A gripper's mounting plate is aluminium, softened by welding, and is held to a robot's steel wrist flange by six M10 screws of grade 12.9. Tightened straight onto the plate, they would sink in and work loose. One of these parts goes at each screw.

- Plate 20 mm thick, with 18 mm reamed holes on a 160 mm circle; its far face lies on the steel flange.
- Screw head 16 mm across; preload about 50 kN.
- A welded tube, 120.65 mm across, stands on the same centre; its weld needs 6 mm beside it.
- The plate itself must be held down against a peak tilting moment of 3,700 N m.
- The part must stay in the plate when the gripper is taken off.
- Up to 3,000 a year.

The preload should run from screw head to steel flange without crossing the aluminium. A steel sleeve does this: its shank is 20 mm long, as thick as the plate, and its end stands on the flange. With an 11 mm bore the shank has 161 mm² of section, and 50 kN press it with 310 MPa. The lead-ins leave less at the bush's two ends: at least 133 mm² on the flange, where a skim takes most or all of them off, at 375 MPa, and about 71 mm² under the screw head, at 700 MPa. Tempered 42CrMo4, which yields from 750 MPa in this size, bears that.

A collar, 25 mm across and 4 mm thick, holds the plate down. The tilting moment pulls the worst screw with 4 × 3,700 / (6 × 0.16) = 15.4 kN. The collar's chamfered edge leaves 198 mm² on the plate, so that is 78 MPa on the aluminium; 6061 beside a weld yields from about 105 MPa. A wider collar would crowd the weld; this one stays 7 mm from the tube.

The shank is 18.04 mm across, a press fit, so the bush stays in place. It is turned from bar and blackened.

Equal sizes alone don't bring both the end and the collar to bear. With the usual ±0.2 mm on its length, a short shank leaves all 50 kN to the collar, 250 MPa on the aluminium, and a long one leaves the plate loose under it. So the shank is turned 0.6 mm longer than the plate is thick, and stands proud by at least 0.2 mm even where the plate is 0.2 mm over its size. Once the bushes are pressed home, their ends and the plate's far face are skimmed in one cut, flush within 0.02 mm, before the gripper is mounted. The preload shortens the shank by 0.03 mm, so the collar still bears where an end is left 0.02 mm proud. The plate's designer is asked to put this cut on the plate's drawing, just deep enough to clean its face. The model shows the bush after the cut, with its shank 20 mm long.

The model, in CadQuery:

```python
"""Adapter bush."""

import cadquery as cq

CLEAR = 11  # M10, ISO 273
LEAD_IN = 0.5
SHANK_D, SHANK_END = 18.04, 20
HEAD_D, HEAD_END = 25, 24

head = (
    cq.Workplane("XY", origin=(0, 0, SHANK_END))
    .circle(HEAD_D / 2)
    .extrude(HEAD_END - SHANK_END)
    .edges("%CIRCLE")
    .chamfer(LEAD_IN)
)

result = (
    cq.Workplane("XY")
    .circle(SHANK_D / 2)
    .extrude(SHANK_END)
    .union(head)
    .faces(">Z")
    .workplane(origin=(0, 0, HEAD_END))
    .hole(CLEAR)
    .faces(">Z")
    .edges(cq.selectors.RadiusNthSelector(0))
    .chamfer(LEAD_IN)
)
```
